- Fixes aluminium heat sinks to a circuit board, and sets their height. There are six in each product, so 600,000 a year.
- Heights in mm, from the board's top face.
- Board: 1.6 thick, plated holes of 2.3. An insulating film lies 2.6 below its underside and mustn't be touched.
- The sinks' undersides stand at 2.5.
- One sink, about 130 g with its devices, rests on four posts. It has 2.0 holes, 7 deep, from below.
- Two small sinks of about 6 g have one post each. Their 2.0 hole goes right through a 2.5 base, between fins 3 apart.
- Under each small sink a soft pad of 6 x 21, 1.8 thick when free, is squeezed to 1.5 on the parts that it cools.
- The post is fixed in the sink first; the board is soldered afterwards.
- It should be one part for all six places.

The post has to take solder at one end and hold in aluminium at the other, which won't solder in the same process. I choose a bought post of tinned brass, knurled so that it holds when pressed into the sink. The knurl must stand 0.15 over the 2.0 hole, as a plain 2.0 pin would have no grip there.

A collar of 3.2 diameter and 2.5 high sets the sink's height. It is wider than both holes, so it seats on the board below and against the sink above, and no jig is needed to set the gap. The two small sinks must still be held down until their solder is hard. Even at 0.01 MPa the squeezed pad pushes up with 1.3 N, and 6 g weighs only 0.06 N.

Below the collar, a 2.0 pin reaches down 2.8. It passes through the board and shows 1.2 for the solder, which leaves 1.4 to the film. The 0.3 of play in the hole lets four posts in one sink find their places together.

Above the collar, the knurled end goes 6 into the sink. In the blind holes that leaves 1 at the end. In the small sinks it passes the base and ends 3.5 above it, between the fins, so one length serves both.

The model, in CadQuery:

```python
"""Solder post. The knurl above the collar is drawn plain, at the hole's diameter."""

import cadquery as cq

lead_length = 2.8
sink_lift = 2.5
post_d = 2
post_depth = 6

r, top = post_d / 2, sink_lift + post_depth

result = (
    cq.Workplane("XZ")
    .polyline([(0, -lead_length), (r, -lead_length), (r, 0), (1.6, 0), (1.6, sink_lift), (r, sink_lift), (r, top), (0, top)])
    .close()
    .revolve(360, (0, 0, 0), (0, 1, 0))
)
```
